Retains a hose swivel on a pool cleaner. The hand also holds this part while twisting the hose on, so it must turn with the swivel.

All heights from the connector's top face, in mm:
- Connector: a ridge 45 across from −4 to 0, chamfered on top; under it a groove of 42.6 down to −6.5.
- A freely turning hub, 59 across, has its top at −6.8. It must not climb off. Three arches on it rise to −2.4 around this part, and leave 58.6 clear across.
- Swivel: flange 43 across, top at 2.7; a spigot of 40 rises from it. Two opposite keys on the flange, 6.6 wide, reach 5.7.
- The swivel's lugs, 6 wide and 44.6 over both, stand higher up in line with the keys. This part has to pass over them.
- The hose's mouth comes down to 6.5.
- Pull: 100 N along the axis.
- Pushed on once, without tools. Chlorinated water.
- 60,000 a year.

The cap must snap over the ridge and then turn freely under it, which suits PP. Ten fingers, 6.4 mm wide and 1.5 mm thick, hang inside the skirt with beads that reach 0.9 mm under the ridge. To pass it, each bends by 0.9 mm over 7.15 mm: a strain of 1.5 x 1.5 x 0.9 / 7.15², or 4%, which PP takes once. A pull of 100 N puts 1 MPa of tension in the fingers, and about 6 MPa of bending, since the beads sit some 1.5 mm to the inside.

The lip above starts 0.3 mm over the swivel's flange. With 0.15 mm at the beads, the end play is 0.45 mm.

Twelve notches cut the lip. Two of them pass the lugs and then take the keys. The other ten lie over the beads, so blades of the mould reach down and form them without an undercut.

The skirt is 57 mm across and ends 0.6 mm above the hub, which keeps it on. Slits in the skirt have a rib behind them, so it stays a closed ring.

CAD program (CadQuery, mm):

```python
"""Swivel cap. The ring that the hand holds to twist the hose on or off: it is keyed to the swivel and turns with it.
Its fingers run under the connector's top ridge, and its skirt keeps the hub on.
z points toward the hose, and the connector's top face is at z = 270."""

import cadquery as cq

DRAFT = 0.75
CONNECTOR_S = (205, 270)
JOURNAL_S = (248, 263.5)
CAP_SEAT_R, CAP_BEAD_S = 22.5, 266
SWIVEL_CAP_R, SWIVEL_CAP_TOP_S, SWIVEL_CAP_SLITS = 28.5, 275.7, 12
WASHER_THICK = 1.2
SWIVEL_FLANGE_THICK = 1.5
RUN = 0.3  # running clearance, a side
CAP_LIP_S, CAP_FINGER, CAP_BEAD = CONNECTOR_S[1] + WASHER_THICK + SWIVEL_FLANGE_THICK + RUN, 1.5, 0.9
CAP_CATCH_S = CAP_BEAD_S - 0.15  # with the room between flange and lip, the swivel's end play
CAP_NOTCH = 6.8  # notches in the cap's lip: two pass the lugs and take the swivel's keys, the others lie over the beads
SPIGOT_R = 20


def ring(*points):
    """A full revolve about z of the outline through these corners (radius, z)."""
    return cq.Workplane("XZ").polyline(points).close().revolve(360, (0, 0, 0), (0, 1, 0))


def rib(span, thick, root, tip):
    """A rib along z that spans these x, thinning from its root to its tip."""
    return (
        cq.Workplane("XY", origin=(0, 0, root))
        .center(sum(span) / 2, 0)
        .rect(span[1] - span[0], thick)
        .extrude(tip - root, taper=DRAFT)
    )


def around(body, turns):
    """Copies of a body, turned about z by these angles."""
    copies = cq.Workplane("XY")
    for turn in turns:
        copies.add(body.rotate((0, 0, 0), (0, 0, 1), turn))
    return copies


def cap_notches():
    """Through the cap's lip, down to its beads."""
    notch = rib((SPIGOT_R - 2, CAP_SEAT_R + RUN + 0.1), CAP_NOTCH + 0.1, SWIVEL_CAP_TOP_S + 0.1, CAP_CATCH_S)
    return around(notch, range(0, 360, step))


bore, low, lip, top = CAP_SEAT_R + RUN, JOURNAL_S[1] + RUN, CAP_LIP_S, SWIVEL_CAP_TOP_S
bead, catch, step = CAP_SEAT_R - CAP_BEAD, CAP_CATCH_S, 360 // SWIVEL_CAP_SLITS

finger = ring(
    (bore, low), (bore + CAP_FINGER - 0.1, low), (bore + CAP_FINGER + 0.15, lip), (bore - 0.3, lip),
    (bore - 0.3, catch), (bead, catch), (bead, catch - 0.4),
).intersect(rib((SPIGOT_R, SWIVEL_CAP_R), CAP_NOTCH - 0.4, lip, low))

cap = (
    ring(
        (SPIGOT_R + 0.15, lip), (SWIVEL_CAP_R - 2.1, lip), (SWIVEL_CAP_R - 1.9, low), (SWIVEL_CAP_R, low),
        (SWIVEL_CAP_R - 0.2, top), (SPIGOT_R + 0.2, top),
    )
    .faces(">Z")
    .edges(cq.selectors.RadiusNthSelector(-1))
    .fillet(1)
)
cap = cap.union(around(finger, [turn for turn in range(0, 360, step) if turn % 180]))
cap = cap.cut(cap_notches())

# a rib behind each slit keeps the skirt a closed ring, which stiffens the lip
slit_turns = [step / 2 + turn for turn in range(0, 360, step)]
cap = cap.union(around(rib((SWIVEL_CAP_R - 3.4, SWIVEL_CAP_R - 1), 5.2, lip + 0.5, low), slit_turns))
cap = cap.cut(around(rib((SWIVEL_CAP_R - 1.9, SWIVEL_CAP_R + 2), 2.6, top + 1, low - 0.1), slit_turns))

result = cap
```
